- One of two front legs under a 21 kg drone that lands on rough ground.
- It bolts flat against the end of a cross-beam 12.7 mm thick and 31.75 mm high, with two M5 threads 18 mm apart along the leg. The datum is midway between them.
- The leg rakes forward 27° from vertical. Its foot centre is 204 mm from the datum, measured along the leg.
- A bought rubber cap pushes over the foot. It fits flat bar 25 mm wide and about 6 mm thick with a fully rounded end.
- Worst landing, all on one leg: 152 N upward and 76 N sideways, at the ground 15.5 mm below the foot's centre.
- Wet grass, mud and frost.
- 120 a year, and the same piece should serve left and right.

The side load governs, since it bends the leg across its thin direction. From the ground to the lower bolt the lever along the leg is 208 mm, so 76 N gives 15.8 N m. In 6.35 mm plate, 25 mm wide less a 5.5 mm hole, that is about 121 MPa. The rake adds some 20 MPa. 6061-T6 yields near 275 MPa, so there is a factor of about two. Half the thickness would give about 480 MPa and bend.

The shape is a plain slot outline, 246 mm long overall with 12.5 mm end radii, so the cap slides on without further work. Being flat with plain through holes, one piece fits either side.

It is laser-cut from plate, which leaves no bend or weld to crack, then deburred and painted against mud and wet.

CAD program (CadQuery, mm):

```python
"""Front strut."""

import math
import cadquery as cq

CLEAR = {2.2: 2.6, 2.5: 2.9, 3: 3.4, 4: 4.5, 5: 5.5}  # clearance holes, ISO 273 medium
POD_HEIGHT, POD_PITCH = 226, 1.5
STRUT_AT, STRUT_RAKE, STRUT_WIDTH, STRUT_THICK, STRUT_HEAD, STRUT_BOLT_PITCH = (-344, -20), 27, 25, 6.35, 17, 18
FOOT_R = 15.5
POD = cq.Location((0, 0, POD_HEIGHT), (1, 0, 0), POD_PITCH)
STRUT_Z = (POD * cq.Location((0, *STRUT_AT))).toTuple()[0][2]
STRUT_LENGTH = (STRUT_Z - FOOT_R) / math.cos(math.radians(STRUT_RAKE))

strut = (
    cq.Workplane("XY")
    .center(0, (STRUT_HEAD - STRUT_LENGTH) / 2)
    .slot2D(STRUT_HEAD + STRUT_LENGTH + STRUT_WIDTH, STRUT_WIDTH, 90)
    .extrude(STRUT_THICK)
    .faces(">Z")
    .workplane(origin=(0, 0, 0))
    .rarray(1, STRUT_BOLT_PITCH, 1, 2)
    .hole(CLEAR[5])
)

result = strut
```
